- The single eye from which a 2 t underwater vehicle hangs during launch and recovery.
- Below it: the top of a round post in 316 stainless, 80 mm across, with a flat of 78 mm inside its chamfer. The datum is the middle of that flat.
- Above it: a 4.75 t bow shackle, with a pin of 22 mm and a jaw 31 mm wide. The pin lies level and crosses the post's axis.
- Load: 42 kN straight up, which includes the ship's heave.
- Sea water, with wetting and drying at every dive.
- 12 a year.

The eye has to fill a shackle jaw and pass 42 kN into a post of 316, so I make it of 316 too and weld it on. One flat profile does the job, cut by laser from 20 mm plate. In the 31 mm jaw that leaves 5.5 mm each side.

The plate is 72 mm wide with a full round top, and its corners still land on the post's 78 mm flat. The hole is 24 mm for the 22 mm pin, centred 44 mm up, which leaves 32 mm of plate below it. Beside the hole, (72 − 24) × 20 = 960 mm² carries the load at 44 MPa. Under the pin the pressure is 42,000 / (22 × 20) = 95 MPa. Both are well below the 205 MPa at which 316 yields.

CAD program (build123d, mm):

```python
"""Lift eye. Takes a 4.75 t bow shackle: pin 22, jaw 31

y is up and z runs through the plate's thickness; the middle of the post's flat is at (0, 0, 10).
"""

import math
from build123d import *

THICK = 20
LIFT_EYE_H = 80
Z = Vector(0, 0, 1)
CUT = Mode.SUBTRACT


def face_of(bends, on):
    """A face from (start, middle, end) at each corner, with straight lines between the corners."""
    edges = []
    for (a, m, b), following in zip(bends, bends[1:] + bends[:1]):
        if (a - b).length > 1e-6:
            edges.append(Edge.make_three_point_arc(a, m, b))
        if (b - following[0]).length > 1e-6:
            edges.append(Edge.make_line(b, following[0]))
    return on * Face(Wire(edges))


def belt(circles, on=Plane.XY):
    """A sketch drawn anticlockwise round circles (x, y, radius); a negative radius is a hollow corner."""
    normals, bends = [], []
    for a, b in zip(circles, circles[1:] + circles[:1]):
        normals.append(math.atan2(b[1] - a[1], b[0] - a[0]) - math.acos((a[2] - b[2]) / math.dist(a[:2], b[:2])))
    for k, (x, y, radius) in enumerate(circles):
        sweep = (normals[k] - normals[k - 1]) % math.tau - (math.tau if radius < 0 else 0)
        angles = [normals[k - 1] + sweep * part for part in (0, 0.5, 1)]
        bends.append(tuple(Vector(x + radius * math.cos(t), y + radius * math.sin(t)) for t in angles))
    return face_of(bends, on)


def boss(d, starts, way, length, mode=Mode.ADD):
    """Round bosses, or with CUT round holes."""
    add([Solid.make_cylinder(d / 2, length, Plane(start, z_dir=way)) for start in starts], mode=mode)


def through(d, spots, mode=CUT):
    boss(d, [(x, y, -500) for x, y in spots], Z, 1000, mode)


r = 36
with BuildPart() as eye:
    extrude(belt([(-r, 0, 0), (r, 0, 0), (0, LIFT_EYE_H - r, r)]), THICK, Z)
    through(24, [(0, LIFT_EYE_H - r)])

result = eye.part
```
